Two nested compression springs limit the pull in a cord-driven prosthetic hand. One of these seats stands at each end of the pair.
- Outer spring: 14.9 mm inside, 19.5 mm outside; 62.5 mm long as fitted, 40.4 mm at full stroke.
- Inner spring: 10.6 mm inside, 14 mm outside; 58.5 and 36.4 mm long. Free, it is 87 mm long and buckles unless guided.
- A 5 mm tube runs through the centre, 63.5 mm long from the rear face of one seat to the screw head that holds the other. One seat slides on it.
- Screw head: 7 mm across, bearing on the seat.
- The springs work in a 20.5 mm bore.
- Force: 168 N as fitted, 290 N at full stroke, a million strokes.
- Moisture can reach the unit.
- Yearly need: 240, the same piece at both ends.

Two springs of different length have to stay centred, and the inner one must not buckle. I print the seat in PA12, which slides on the tube without grease, and ream its 5.3 mm bore.

The flange is 19.9 mm across and 2 mm thick. A step 14.4 mm across centres the outer spring. It is 2 mm high, half the difference between the fitted lengths, so it carries the inner spring as well. From it a 10 mm pilot reaches 16 mm into the inner spring, and so ends 18 mm from the flange. At full stroke the two pilots are 40.4 - 36 = 4.4 mm apart.

The screw head sinks 3 mm into the rear: 62.5 + 2 x 2 - 63.5 = 3. It bears on a ring of about 16 mm², so 290 N makes 18 MPa there. The pilot's end is rounded to lead the coils on.

CAD program (build123d, mm):

```python
"""Spring seat. Its step centres the outer spring and carries the inner one, which the long pilot keeps from buckling."""

from build123d import *

OVER_SPRING = (19.5, 2.3, 62.5)
INNER_SPRING = (14, 1.7, 58.5)
OVER_SPACER = (4.1, 5)  # bore and outside of the tube that the spring's screw is tightened on
SEAT_D, SEAT_T, SEAT_STEP_D, SEAT_PILOT, SEAT_SUNK = 19.9, 2, 14.4, (10, 18), 3
CAGE_PLAY = 0.3
LEAD_IN = 0.3
CHEESE = {2.5: (4.5, 2.5, 2), 4: (7, 4, 3)}
SPACER_HOLE = OVER_SPACER[1] + CAGE_PLAY
SEAT_STEP = (OVER_SPRING[2] - INNER_SPRING[2]) / 2
UP = (Align.CENTER, Align.CENTER, Align.MIN)
DOWN = (Align.CENTER, Align.CENTER, Align.MAX)
SIDES = (Location(), Rot(180, 0, 0))  # upright, and turned over to cut from the rear

with BuildPart() as seat:
    Cylinder(SEAT_D / 2, SEAT_T, align=DOWN)
    chamfer(seat.edges().sort_by(Axis.Z)[0], LEAD_IN)
    Cylinder(SEAT_STEP_D / 2, SEAT_STEP, align=UP)
    chamfer(seat.edges().sort_by(Axis.Z)[-1], LEAD_IN)
    Cylinder(SEAT_PILOT[0] / 2, SEAT_PILOT[1], align=UP)
    fillet(seat.edges().sort_by(Axis.Z)[-1], 1.5)
    with Locations(Pos(0, 0, -SEAT_T) * SIDES[1]):
        CounterBoreHole(SPACER_HOLE / 2, CHEESE[4][0] / 2 + CAGE_PLAY, SEAT_SUNK)

result = seat.part
```
